The outer half of a drone's folding arm joint holds a 40 mm carbon tube that starts 49 mm outside the joint's face, the datum, and carries a rotor at 393 mm with up to 147 N of lift; 4,000 are needed a year, for outdoor use. It turns 130° on a vertical M5 bolt 34 mm beside the arm's axis at the datum, between two leaves 26.4 mm apart, and power leads pass through its middle. When straight, a half-round tongue of the fixed half, 46 mm long with a bore that widens evenly from 46.2 mm at the datum to 47.1 mm at its tip, covers its side away from the bolt, and a screwed sleeve wedges both together: the sleeve's cone is 54 mm across at 15 mm and narrows by 0.08 mm per mm up to 53 mm, followed by a 50.7 mm bore for a 47 × 2 mm O-ring and an M50 × 3 thread from 65 to 98 mm, and it must be able to go 4 mm further inward.

The joint carries 147 × 0.393 = 58 N m. Even a plain 46 × 40 mm neck would see only 14 MPa, so moulded PA6-GF30 is enough, and one shot forms neck, half cone and knuckle.

The half cone sits on the bolt's side and completes the tongue's cone, so the sleeve squeezes one round body. The knuckle is 26.2 mm wide at its root and fills the fork, giving the bolt a long bearing. Cored holes keep its walls even; the pivot is then drilled to 5.2 mm.

The O-ring groove has a 47.4 mm floor, which leaves 1.65 mm for the 2 mm ring. The M50 × 3 thread is cut after moulding and starts 7 mm early, at 58 mm, to allow the sleeve's extra travel. About 2.6 mm of wall remains under it.

The tube is bonded in a 63 mm deep socket. Two side rivets through flats back up the bond, close to the neutral line of the bending.

The part in CadQuery (millimetres):

```python
"""Moving hinge. From the joint's face: knuckle, neck and half cone, the barrel with its O-ring and thread, the riveted collar."""

import math

import cadquery as cq

ARM_D = 40
RIB_DRAFT = 0.6
OUTER_WALL = 1.5
SOCKET_D = 46
BOND = 0.1
TUBE_RIVET_S = 105
TUBE_RIVET_D = 3.2
RIVET_FLAT = 22.1
CORE_TAPER = 0.01  # a side, on cored sockets
LOCK_TAPER, TAKE_UP = 0.04, 4  # the lock's cone, a side, and how much further the sleeve can go to close play
NECK_D, TUBE_S, BARREL_D, BARREL_L, HINGE_L = 46, 49, 50, 98, 112  # 2.6 of wall is left under the barrel's M50 x 3
LOCK_D = 54
LOCK_RING_S = 54.5
LOCK_GROOVE = (47.4, 2.8)
SLEEVE_S = 15
PIVOT_Y = 34
PIVOT_D = 5
EYE_R = 7
LEAF_SPAN = (14, 51)
LEAF_LEAN = 0.009
KNUCKLE_HALF, KNUCKLE_CORES = 13.1, [((0, PIVOT_Y), 4.5), ((5, 28), 4)]  # place and size of the cores that keep the knuckle's walls even


def outline(points, plane="XY"):
    return cq.Workplane(plane).polyline(points).close()


def lock_cone(s):
    """The radius of the cone that the tongue and the moving half make together."""
    return LOCK_D / 2 + LOCK_TAPER * (SLEEVE_S - s)


def way_segment(s, inset):
    """The cable way's outline in the half cone, at s along the hinge."""
    r, low = LOCK_D / 2 - 3.6 - inset, 3 + inset
    h = math.sqrt(r**2 - low**2)
    return cq.Workplane("YZ", origin=(s, 0, 0)).moveTo(low, -h).threePointArc((r, 0), (low, h)).close().val()


def moving_hinge_bores():
    """The cable way from the joint's face, and the carbon tube's socket."""
    r = (ARM_D + BOND) / 2
    length = TUBE_S - 4
    segments = [way_segment(0, 0), way_segment(length, length * math.tan(math.radians(2)))]
    way = (
        cq.Workplane(obj=cq.Solid.makeLoft(segments))
        .union(cq.Workplane("YZ").circle((NECK_D - 6) / 2).extrude(TUBE_S - 2.6, taper=RIB_DRAFT))
        .union(cq.Workplane("YZ").circle(ARM_D / 2 - OUTER_WALL).extrude(TUBE_S))
    )
    socket = outline(
        [(TUBE_S, 0), (TUBE_S, r), (HINGE_L - 1, r + CORE_TAPER * (HINGE_L - TUBE_S - 1)), (HINGE_L, r + 0.9), (HINGE_L, 0)]
    ).revolve(360, (0, 0, 0), (1, 0, 0))
    return way, socket


def knuckle():
    """It fills the fork of the fixed leaves, so that the pin bears along its whole length."""
    root, tip = LEAF_SPAN
    end = KNUCKLE_HALF - LEAF_LEAN * (tip - root)
    return (
        outline([(0, 10), (SLEEVE_S - TAKE_UP, 10), (SLEEVE_S - TAKE_UP - 0.5, 27), (5.5, PIVOT_Y + 4), (0, PIVOT_Y)])
        .extrude(KNUCKLE_HALF, both=True)
        .union(cq.Workplane("XY").center(0, PIVOT_Y).circle(EYE_R).extrude(KNUCKLE_HALF, both=True))
        .intersect(
            outline([(root, -KNUCKLE_HALF), (tip, -end), (tip, end), (root, KNUCKLE_HALF)], "YZ").extrude(SLEEVE_S, both=True)
        )
    )


machined = True

r, collar, floor, half = BARREL_D / 2, SOCKET_D / 2, LOCK_GROOVE[0] / 2, LOCK_GROOVE[1] / 2
groove = [(LOCK_RING_S - half - 0.05, r), (LOCK_RING_S - half, floor), (LOCK_RING_S + half, floor), (LOCK_RING_S + half + 0.05, r)]

# half cone, on the +y side
half_cone = outline([(0, 0), (0, lock_cone(0)), (TUBE_S, lock_cone(TUBE_S)), (TUBE_S, 0)], "XZ").revolve(180, (0, 0, 0), (-1, 0, 0))

# neck, barrel and collar
barrel = outline(
    [(0, 0), (0, NECK_D / 2), (TUBE_S - 2.6, NECK_D / 2 + CORE_TAPER * (TUBE_S - 2.6)), (TUBE_S - 1, r), *groove, (BARREL_L - 2, r), (BARREL_L, collar),
     (HINGE_L - 0.8, collar), (HINGE_L, collar - 0.8), (HINGE_L, 0)]
).revolve(360, (0, 0, 0), (1, 0, 0))
part = half_cone.union(barrel)

# flats for the rivet
for s in (1, -1):
    part = part.cut(
        outline([(BARREL_L + 1, s * collar), (BARREL_L + 3, s * RIVET_FLAT), (HINGE_L, s * RIVET_FLAT), (HINGE_L, s * r), (BARREL_L + 1, s * r)])
        .extrude(10, both=True)
    )

part = part.union(knuckle())
for place, d in KNUCKLE_CORES:
    core = cq.Workplane("XY").pushPoints([place]).circle(d / 2).extrude(KNUCKLE_HALF, taper=-RIB_DRAFT)
    part = part.cut(core.mirror("XY", union=True))

for bore in moving_hinge_bores():
    part = part.cut(bore)

if machined:
    part = part.cut(cq.Workplane("XY").center(0, PIVOT_Y).circle((PIVOT_D + 0.2) / 2).extrude(30, both=True))
    part = part.cut(cq.Workplane("XZ").center(TUBE_RIVET_S, 0).circle((TUBE_RIVET_D + 0.1) / 2).extrude(30, both=True))

result = part
```
